- Closes the service opening on top of a robot's shoulder casting. Fitters reach the screws below through it with a key, so it comes off now and then.
- Seat: a machined flat pad, 110 × 76 mm. Its centre is the datum.
- Opening: 86 × 56 mm about the centre, less one corner of 16 × 27 mm that stays solid.
- That solid corner has an M10 lifting thread at (−41, −15), flush with the pad. It must be covered in use and free once the plate is off.
- Four M3 threads in the pad at (±48, ±32).
- A soft seal, 0.8 mm thick when squeezed, lies between.
- Load: a leaning hand.
- Dust, oil mist and wiping; it is in plain view.
- Yearly need: 300.

A flat lid is enough, since the pad is flat and the lifting thread is flush with it. I cut it by laser from 3 mm 5052 sheet, 108 × 76 mm with 4 mm corners. It overlaps the opening by 11 mm at the ends and 10 mm at the sides, which leaves a full band for the seal and covers the M10 thread.

Three millimetres lets an M3 countersunk head, 1.9 mm high, sink flush with sheet left under it. Nothing then stands up to catch a cloth or hold oil. The four holes are 3.4 mm, on the pad's threads.

It needs no bends or ribs. Tumbling takes the burr off the cut edges before paint, which would otherwise be thin there.

The model, in build123d:

```python
"""Shoulder plate. The pad's centre lies at (21, -20) here, and z = 0 is the underside, on the seal."""

import functools
import math
from typing import NamedTuple
from build123d import *

GASKET_FITTED = 0.8
PITCH = {2.5: 0.45, 3: 0.5, 4: 0.7, 5: 0.8, 6: 1, 8: 1.25, 10: 1.5}
CLEARANCE = {2.5: 2.9, 3: 3.4, 4: 4.5, 5: 5.5, 6: 6.6, 8: 9}
DRILL_POINT = math.tan(math.radians(20))


class Round(float):
    """Third figure of a corner: its radius. A plain third figure is a chamfer."""


def behind(plane, depth=0):
    """The plane that looks the other way, so far under this one."""
    return Plane(plane.origin - plane.z_dir * depth, plane.x_dir, -plane.z_dir)


def outline(points, on=Plane.XY):
    with BuildSketch() as flat:
        Polygon(*[p[:2] for p in points], align=None)
        for u, v, size in (p for p in points if len(p) == 3):
            corner = flat.vertices().sort_by_distance((u, v, 0))[0]
            fillet(corner, size) if isinstance(size, Round) else chamfer(corner, size)
    face = flat.face()
    return on * (face if face.normal_at().Z > 0 else -face)


def panel(u0, u1, v0, v1, r=0, on=Plane.XY):
    """A rectangle between these limits, with corners of radius r."""
    return outline([(u, v, Round(r)) if r else (u, v) for u, v in ((u0, v0), (u1, v0), (u1, v1), (u0, v1))], on)


def spin(profile, on=Plane.XY, mode=Mode.ADD):
    """Revolves a profile of (radius, height) about the plane's normal."""
    revolve(outline(profile, Plane(on.origin, on.x_dir, -on.y_dir)), Axis(on.origin, on.z_dir), mode=mode)


class Holes(NamedTuple):
    """Like holes that enter a plane. kind: drilled, reamed, tapped, sunk, spotted (flat drill), bored or back-faced."""
    name: str
    kind: str
    on: Plane
    spots: tuple
    d: float
    depth: float
    through: bool = False
    above: float = 0  # cast metal that stands over the plane
    lead_in: float = 0
    pitch: float = 0
    point: float = DRILL_POINT

    @property
    def lead(self):
        return self.pitch or PITCH[self.d]

    def within(self, frame):
        return self._replace(on=Plane(frame.location.inverse() * self.on.location))

    def reverse(self):
        return self._replace(on=behind(self.on, self.depth), spots=tuple((u, -v) for u, v in self.spots))

    def profile(self):
        r, low = self.d / 2, -self.depth
        mouth = [(0, 0), (r + self.lead_in, 0), (r, -self.lead_in)] if self.lead_in else [(0, self.above), (r, self.above)]
        if self.kind == "sunk":
            return [(0, 0), (r, 0), (0, -r)]
        if self.through or self.kind in ("spotted", "bored", "back-faced"):
            return [*mouth, (r, low), (0, low)]
        core, end = ((self.d - self.lead) / 2, low - 2 * self.lead) if self.kind == "tapped" else (r - 0.1, low - 1)
        return [*mouth, (r, low), (core, low), (core, end), (0, end - core * self.point)]


def cut(patterns):
    for holes in patterns:
        with BuildPart(mode=Mode.PRIVATE) as cutter:
            spin(holes.profile())
        add([holes.on.location * Pos(*spot) * cutter.solid() for spot in holes.spots], mode=Mode.SUBTRACT)


HEADS = {  # diameter, height, key
    "ISO4762": {2.5: (4.5, 2.5, 2), 3: (5.5, 3, 2.5), 4: (7, 4, 3), 5: (8.5, 5, 4), 6: (10, 6, 5), 8: (13, 8, 6)},
    "ISO7380": {3: (5.7, 1.65, 2), 4: (7.6, 2.2, 2.5), 5: (9.5, 2.75, 3), 6: (10.5, 3.3, 4)},
    "ISO10642": {3: (6.72, 1.86, 2), 4: (8.96, 2.48, 2.5)},
    "ISO4026": {3: (3, 0, 1.5), 4: (4, 0, 2), 5: (5, 0, 2.5)},
}


@functools.cache
def make_screw(standard, d, length):
    head, high, key = HEADS[standard][d]
    tip = [(0, -length), (d / 2, -length, 0.12 * d)]
    with BuildPart() as screw:
        if standard == "ISO4762":
            spin([*tip, (d / 2, 0), (head / 2, 0), (head / 2, high, 0.1 * d), (0, high)])
        elif standard == "ISO7380":
            spin([*tip, (d / 2, 0), (head / 2, 0), (head / 2, 0.15 * high), (0.4 * head, high, Round(0.3 * head)), (0, high)])
        elif standard == "ISO10642":
            spin([*tip, (d / 2, -high), (head / 2, 0), (0, 0)])
        else:
            spin([*tip, (d / 2, 0), (0, 0)])
        with BuildSketch(Plane.XY.offset(0 if standard == "ISO10642" else high)):
            RegularPolygon(key / 2, 6, major_radius=False)
        extrude(amount=-0.55 * (high or d), mode=Mode.SUBTRACT)
    return screw.part


class Screws(NamedTuple):
    """Like screws whose heads bear on a plane, and which pass through so much grip before their thread begins.
    All go in with threadlocker, which also seals a thread that goes through a wall; cap screws are of class 12.9."""
    name: str
    d: float
    length: float
    on: Plane
    spots: tuple
    grip: float
    standard: str = "ISO4762"

    def clearance(self, thick=0):
        return Holes(self.name, "drilled", self.on, self.spots, CLEARANCE[self.d], thick or self.grip, True)

    def counterbore(self, d, deep):
        return Holes(self.name, "spotted", self.on, self.spots, d, 0, above=deep)

    def countersink(self):
        return Holes(self.name, "sunk", self.on, self.spots, HEADS[self.standard][self.d][0], 0)

    def threads(self, through=0):
        deep = through or self.length - self.grip + 2 * PITCH[self.d]
        return Holes(self.name, "tapped", self.on.offset(-self.grip), self.spots, self.d, deep, bool(through))

    def fitted(self, link):
        return [link * self.on.location * Pos(*spot) * make_screw(self.standard, self.d, self.length) for spot in self.spots]


PAD = (-34, 76, -58, 18)
PAD_TOP = 113
LID_THICK = 3
PAD_FACE = Plane.XY.offset(PAD_TOP)
LID_SEAT = PAD_FACE.offset(GASKET_FITTED)
LID_SCREWS = Screws("Shoulder plate screw", 3, 10, LID_SEAT.offset(LID_THICK), tuple((u, v) for u in (PAD[0] + 7, PAD[1] - 7) for v in (PAD[2] + 6, PAD[3] - 6)), LID_THICK + GASKET_FITTED, "ISO10642")
LID = (PAD[0] + 1, PAD[1] - 1, *PAD[2:])
LID_HOLES = [h.within(LID_SEAT) for h in (LID_SCREWS.clearance(LID_THICK), LID_SCREWS.countersink())]
face = panel(*LID, 4)
thick = LID_THICK
holes = LID_HOLES

with BuildPart() as piece:
    extrude(face, thick)
    cut(holes)

result = piece.part
```
